This is the front body of a small planetary gearbox, and it fixes the gearbox to a machine. Measured from the flange face, the machine needs a 60 mm square flange, a 50 h7 pilot 3 mm high and four M5 screws on a 70 mm circle, with their 8.5 mm heads behind the flange. A 35 x 10 mm ball bearing sits from 2.5 mm in front of the face to 7.5 mm behind it, and brings 773 N sideways and 230 N inward. A 48 mm carrier turns from 9.5 mm behind the face. The steel ring gear meets the housing 11 mm behind the face, with a recess 55.5 mm across and 3 mm deep, and passes on 20 N m: 18 from its teeth and 2 from the motor behind it. Its four M3 screws stand on a 61 mm circle, 31° from the flats' axes, and reach 6.5 mm past the joint. The yearly need is 6,000, for dusty, splashed machines.

The square outline suits 60 mm extruded bar in aluminium 6061-T6. It is turned, milled at the corners, drilled and anodised. Pilot and bearing seat are cut in one holding, because together they centre the shaft in the machine.

The flange is 8 mm thick. Behind it, a 10 mm flute at each corner clears the M5 heads by 0.75 mm.

The bearing is pressed 0.01 mm tight against a 1.5 mm rib. The rib's 31 mm bore keeps it on the outer ring and off the seal. The cavity behind is 50 mm across, 1 mm clear of the carrier all round. A 2.5 mm spigot centres the ring gear without bottoming in its recess.

The M3 threads are 7.5 mm deep. Their drill points stop 1.8 mm short of the flange face, so the face stays closed.

The model, in FreeCAD:

```python
"""Output housing. Origin on the flange's face."""

import math
import FreeCAD as App
import Part
from FreeCAD import Vector

BEARING_OUT = (17, 35, 10, 22.4, 30)  # 6003-2RS: bore, outside, width, the seal's inside and outside
M3 = (3, 0.5)
M3_TAP = 7.5
BREAK = 0.3
GAP = 0.5
SNUG = 0.01
EASE = 0.015
CLOSE = 0.01
SQUARE, CORNER_D, FLANGE_T, BEVEL = 60, 79, 8, 0.6
BOLTS, DIAGONAL, BOLT_CIRCLE, BOLT_HOLE, BOLT_MOUTH = 4, 45, 70, 5.5, 6.6
PILOT_D, PILOT_H, SEAT_MOUTH, SUNK = 50 - EASE, 3, 0.8, 0.5  # 50 h7; the front bearing lies a little below the pilot's end
SEAT_D = BEARING_OUT[1] - SNUG
BEARING_W = BEARING_OUT[2]
RIB_D, RIB_T = 31, 1.5  # behind the front bearing
DISC_T = 5
WINDOW_H = 10.5
BODY_L = 73.5
BODY_D = 70
FLUTE_D = 10
BODY_CIRCLE = 61
BODY_TURN = 31
SPIGOT_D = 55.5
SPIGOT_H = 2.5
RING_L = 17.5
CAGE_ROOM = 50
FRONT_Z = BODY_L + PILOT_H - SUNK - BEARING_W  # front bearing, on the shaft's shoulder
MESH_Z = FRONT_Z - RIB_T - GAP - DISC_T - WINDOW_H / 2  # middle of the gears
RING_Z = MESH_Z - RING_L / 2
JOINT, RIB_TOP = RING_Z + RING_L - BODY_L, FRONT_Z - BODY_L
HOUSING_END = JOINT - SPIGOT_H
UP, DOWN = Vector(0, 0, 1), Vector(0, 0, -1)


def polar(shape, circle, start):
    """Copies of a shape, spread evenly on a circle about z."""
    first = shape.translated(Vector(circle / 2, 0, 0))
    return [first.rotated(Vector(0, 0, 0), UP, start + k * 360 / BOLTS) for k in range(BOLTS)]


def boss(d, length, direction):
    """A round boss from z = 0, its far end chamfered."""
    straight = length - BREAK
    cylinder = Part.makeCylinder(d / 2, straight, Vector(0, 0, 0), direction)
    return cylinder.fuse(Part.makeCone(d / 2, d / 2 - BREAK, BREAK, direction * straight, direction))


def countersunk(radius, mouth, depth):
    """A hole from z = 0 down, with a 90 degree countersink."""
    hole = Part.makeCylinder(radius, depth, Vector(0, 0, 0), DOWN)
    return hole.fuse(Part.makeCone(mouth, radius, mouth - radius, Vector(0, 0, 0), DOWN))


def point(d, angle=140):
    """Length of a drill's point."""
    return d / 2 / math.tan(math.radians(angle / 2))


def drill_depth(thread, depth):
    return depth + 2.5 * thread[1]


def tapped(thread, depth):
    """A blind tapped hole from z = 0 up, with its chamfer and the drill's point."""
    d, core, deep = thread[0], thread[0] - thread[1], drill_depth(thread, depth)
    return Part.makeCylinder(d / 2, depth).multiFuse([
        Part.makeCone(d / 2 + 0.2, d / 2, 0.2),
        Part.makeCylinder(core / 2, deep),
        Part.makeCone(core / 2, 0, point(core), Vector(0, 0, deep)),
    ])


def recess(d, depth):
    """A flat-bottomed recess from z = 0 up, with its chamfer."""
    return Part.makeCylinder(d / 2, depth).fuse(Part.makeCone(d / 2 + BREAK, d / 2, BREAK))


def body_section(z, length):
    """A length of the body from z up: square, its corners turned off and fluted."""
    body = Part.makeBox(SQUARE, SQUARE, length, Vector(-SQUARE / 2, -SQUARE / 2, z))
    body = body.common(Part.makeCylinder(BODY_D / 2, length, Vector(0, 0, z)))
    flute = Part.makeCylinder(FLUTE_D / 2, length, Vector(0, 0, z))
    return body.cut(polar(flute, BOLT_CIRCLE, DIAGONAL))


def square_flange(thickness):
    """A length of square bar from z = 0 down, its sides bevelled and its corners turned off."""
    flange = Part.makeBox(SQUARE, SQUARE, thickness, Vector(-SQUARE / 2, -SQUARE / 2, -thickness))
    top = [e for e in flange.Edges if e.BoundBox.ZMin > -thickness / 2]
    flange = flange.makeChamfer(BEVEL, top)
    return flange.common(Part.makeCylinder(CORNER_D / 2, thickness, Vector(0, 0, -thickness)))


spigot = SPIGOT_D - CLOSE
housing = square_flange(FLANGE_T).multiFuse([
    body_section(JOINT, -JOINT - FLANGE_T),
    boss(PILOT_D, PILOT_H, UP),
    boss(spigot, -HOUSING_END, DOWN),
]).removeSplitter()

housing = housing.cut(Part.makeCylinder(RIB_D / 2, PILOT_H - HOUSING_END, Vector(0, 0, HOUSING_END)))
seat = countersunk(SEAT_D / 2, SEAT_D / 2 + SEAT_MOUTH, SUNK + BEARING_W)
housing = housing.cut(seat.translated(Vector(0, 0, PILOT_H)))
room = recess(CAGE_ROOM, RIB_TOP - RIB_T - HOUSING_END)
housing = housing.cut(room.translated(Vector(0, 0, HOUSING_END)))  # room for the carrier
housing = housing.cut(polar(countersunk(BOLT_HOLE / 2, BOLT_MOUTH / 2, -JOINT), BOLT_CIRCLE, DIAGONAL))
screw = tapped(M3, M3_TAP).translated(Vector(0, 0, JOINT))
housing = housing.cut(polar(screw, BODY_CIRCLE, BODY_TURN))  # for the body screws

result = housing.removeSplitter()
Part.show(result)
```
